At the rear of a crop-spraying drone, a bracket on each side must carry a rotor arm that folds forward. Coordinates in mm from the fold's vertical axis at arm level: x outboard, y aft, z up.
- Rail: hexagonal tube, corner up, 26 across flats, on x = −61.3. It arrives from the front and may end anywhere up to y = 0. A 3.2 mm blind rivet also joins it to the bracket, through its inboard flat at y = −13.6, z = 0.
- Plates on z = ±22: M4 screws at (−61.3, −11.6), (−61.3, 12.4), (−29.3, 10.4); 4 mm pins at (−71.3, 17.4), (−36.3, 2.4).
- Arm fork: 33 high, on two bushes 10 outside and 5 long, with a 1 mm friction washer. Folded, it should stop with its flank's corner at x = −13.
- Stop pin: 6 mm, at (−7.1, 24.0). A latch on the arm, 22 high, hooks round its inboard side; with the arm open, the latch reaches inboard to x = −23 and forward to y = 19 as it lifts and shuts.
- Three 4 mm wires and a 6 mm hose come from the arm, more leads from the rail; the fitter must see and guide them.
- Open, the arm points 40° aft of x and lifts with 120 N at 416.
- Mass counts. 600 a year, left and right together.

Here the fold stands 61 mm outboard of the rail, so there is room to hold the rail from outside. A hexagonal socket 26.4 across flats and 22 deep leaves 0.2 mm a side for adhesive and keeps the rail's bore free for leads.

The bracket is milled from 6061-T6, 44 high between the plates. A tunnel 32 high runs behind the socket to the fold, and a 14 mm window in its 3 mm aft wall shows the wires to the fitter.

The 50 N m from the arm puts 1.28 kN on each bush, 39 mm apart. Ears 4.5 thick and 16 in radius take that at 13 MPa.

The long block between rail and fold would be heavy if solid. Four triangular pockets, 15 deep, leave crossed ribs of 2.5 mm and about 5 mm of metal in front of the tunnel. The shape is the same above and below the arm's level, so one part turned over fits the other side.

The model, in CadQuery:

```python
"""Rear bracket."""

import math
import cadquery as cq

ROTOR_XY = 495
ARM_L = 416
SWEEP = {"front": 32.5, "rear": 40}  # arms ahead of and behind abeam
FOLD = {"front": 121, "rear": 120}  # front arms fold aft along the rails, rear arms forward outside them
PIVOT = {end: (ROTOR_XY - ARM_L * math.cos(math.radians(a)), ROTOR_XY - ARM_L * math.sin(math.radians(a))) for end, a in SWEEP.items()}
HEX_AF = 26
HEX_R = 3.5
HEX_PLAY = 0.2
SOCKET = (HEX_AF + 2 * HEX_PLAY, HEX_R + HEX_PLAY)
RAIL_X = 115
RIVET_HOLE = 3.3
LEAD_IN = 0.5
PRESS = 0.02
BRACKET_H = 44
BEAM = {"front": (255.5, 300), "rear": (205, 251)}  # near and far edge of each cross beam
BEAM_Y = {"front": 277, "rear": 228}
CLAMP_PITCH = 24
THIRD_SCREW = {"front": (94, 277), "rear": (147, 238)}
PLATE_PINS = {"front": ((122, 277), (94, 264)), "rear": ((105, 245), (140, 230))}
PLATE_PIN_D = 4
BRACKET_X, TAB_X, EAR_R, EAR_IN, FLANGE_IN = 99, 88.5, 16, 17.5, 16
BUSH_D = 10
POST = (10, 23)
POST_D = 6
HOOK_ROOM = (-26, 12)
TUNNEL_WALL, TUNNEL_R = 3, 6.5
SOCKET_DEPTH = 22
SPIGOT_WALL = 5
TRUSS_RIB, TRUSS_DEPTH, TRUSS_R = 2.5, 15, 2.1
SOCKET_VOIDS, SOCKET_VOID_D, WINDOW_X, WINDOW_D = (21, 33), 5, -37, 14
RAIL_RIVETS = (-240, 214)
FORK_AF = 31
CROTCH = 13


def polar(r, degrees):
    return r * math.cos(math.radians(degrees)), r * math.sin(math.radians(degrees))


def turned(point, degrees):
    c, s = polar(1, degrees)
    return point[0] * c - point[1] * s, point[0] * s + point[1] * c


def hexagon(across):
    return [polar(across / math.sqrt(3), 30 + 60 * k) for k in range(6)]


def beam_screws(end):
    """The three screws of one bracket, as distances from the middle of the aircraft."""
    return [(RAIL_X, BEAM_Y[end] - CLAMP_PITCH / 2), (RAIL_X, BEAM_Y[end] + CLAMP_PITCH / 2), THIRD_SCREW[end]]


def clevis_floor(end):
    """The face of a bracket that the folded fork meets, from the fold's axis."""
    return turned((CROTCH, -FORK_AF / 2), SWEEP[end] - FOLD[end])[0]


def bracket_sizes(end):
    """Inner end, near face and far face of a bracket, from the fold's axis."""
    x, y = PIVOT[end]
    return BRACKET_X - x, BEAM[end][0] - y, BEAM[end][1] - y


def tunnel(end):
    """The cables' way through a bracket."""
    _, near, far = bracket_sizes(end)
    near, far = near + (SOCKET_DEPTH - 2 if end == "rear" else SPIGOT_WALL), far - TUNNEL_WALL
    return (
        cq.Workplane("YZ", origin=(0, (near + far) / 2, 0))
        .rect(far - near, 2 * FLANGE_IN)
        .extrude(-100)
        .edges("|X")
        .fillet(TUNNEL_R)
    )


def root_bracket(end):
    """Block, ears and cable tunnel. It is alike above and below, so that it serves both sides."""
    (px, py), floor, (inner, near, far), sweep = PIVOT[end], clevis_floor(end), bracket_sizes(end), SWEEP[end]
    lobe = POST[1] + 6.5
    cos, sin = polar(1, sweep)
    tip, neck = EAR_R * (1 + sin) / cos, (far - lobe * cos) / sin
    start = [(inner, far, 2), (inner, near, 2), (floor, near), (floor, -EAR_R, 4.2)] if end == "rear" else [(TAB_X - px, far, 6), (TAB_X - px, near, 6)]
    corners = [*start, (tip, near if end == "front" else -EAR_R, EAR_R), (*turned((EAR_R, lobe), sweep), 6), (*turned((neck, lobe), sweep), 8.5)]

    body = cq.Workplane("XY").polyline([c[:2] for c in corners]).close().extrude(BRACKET_H / 2, both=True)
    for x, y, *radius in corners:
        if radius:
            body = body.edges(cq.selectors.NearestToPointSelector((x, y, 0))).fillet(radius[0])

    ear_gap = cq.Workplane("XY").box(80, 100, 2 * EAR_IN, centered=(False, True, True)).translate((floor, 0, 0))
    hook_room = (
        cq.Workplane("YZ", origin=(HOOK_ROOM[0], HOOK_ROOM[1] + 25, 0))
        .rect(50, 2 * EAR_IN)
        .extrude(80)
        .edges("|X")
        .fillet(TUNNEL_R)
    )
    body = body.cut(ear_gap).cut(hook_room).cut(tunnel(end))

    x, y = turned(POST, sweep)
    for side in (1, -1):
        bush = cq.Workplane(cq.Plane(origin=(0, 0, side * BRACKET_H / 2), xDir=(1, 0, 0), normal=(0, 0, side)))
        post = cq.Workplane(cq.Plane(origin=(x, y, side * BRACKET_H / 2), xDir=(1, 0, 0), normal=(0, 0, side)))
        body = body.copyWorkplane(bush).cskHole(BUSH_D, BUSH_D + 2 * LEAD_IN, 90, BRACKET_H / 2)
        body = body.copyWorkplane(post).cskHole(POST_D - PRESS, POST_D + 2 * LEAD_IN, 90, BRACKET_H / 2)

    screws = (
        cq.Workplane("XY")
        .pushPoints([(x - px, y - py) for x, y in beam_screws(end)])
        .circle(2)  # tapped M4
        .extrude(BRACKET_H / 2, both=True)
    )
    pins = (
        cq.Workplane("XY")
        .pushPoints([(x - px, y - py) for x, y in PLATE_PINS[end]])
        .circle(PLATE_PIN_D / 2)
        .extrude(BRACKET_H / 2, both=True)
    )
    return body.cut(screws).cut(pins)


def truss_pockets():
    """Four triangles between crossed ribs, on the rear bracket's front face."""
    x0, x1, z = RAIL_X + HEX_AF / 2 + 3 - PIVOT["rear"][0], clevis_floor("rear") - TRUSS_RIB, BRACKET_H / 2 - 3
    middle, slope = (x0 + x1) / 2, math.atan2(2 * z, x1 - x0)
    dx, dz = TRUSS_RIB / 2 / math.sin(slope), TRUSS_RIB / 2 / math.cos(slope)
    return [[(x0, dz - z), (middle - dx, 0), (x0, z - dz)], [(x1, dz - z), (middle + dx, 0), (x1, z - dz)], *([(x0 + dx, s * z), (middle, s * dz), (x1 - dx, s * z)] for s in (1, -1))]


(px, py), (inner, near, far) = PIVOT["rear"], bracket_sizes("rear")
bracket = root_bracket("rear")

across, corner_r = SOCKET
socket = (
    cq.Workplane("XZ", origin=(RAIL_X - px, near, 0))
    .polyline(hexagon(across))
    .close()
    .extrude(-SOCKET_DEPTH)
    .edges("|Y")
    .fillet(corner_r)
)
bracket = bracket.cut(socket)
mouth = bracket.faces("<Y").val().innerWires()[0]
bracket = bracket.newObject(mouth.Edges()).chamfer(LEAD_IN)

for triangle in truss_pockets():
    pocket = (
        cq.Workplane("XZ", origin=(0, near, 0))
        .polyline(triangle)
        .close()
        .extrude(-TRUSS_DEPTH)
        .edges("|Y")
        .fillet(TRUSS_R)
    )
    bracket = bracket.cut(pocket)
voids = (
    cq.Workplane("XZ", origin=(RAIL_X - px, near, 0))
    .rarray(*SOCKET_VOIDS, 2, 2)
    .circle(SOCKET_VOID_D / 2)
    .extrude(-TRUSS_DEPTH)
)
# window on the wires
window = cq.Workplane("XZ", origin=(WINDOW_X, far, 0)).circle(WINDOW_D / 2).extrude(TUNNEL_WALL + 1, both=True)
rivet = cq.Workplane("YZ", origin=(inner, RAIL_RIVETS[1] - py, 0)).circle(RIVET_HOLE / 2).extrude(5, both=True)

result = bracket.cut(voids).cut(window).cut(rivet)
```
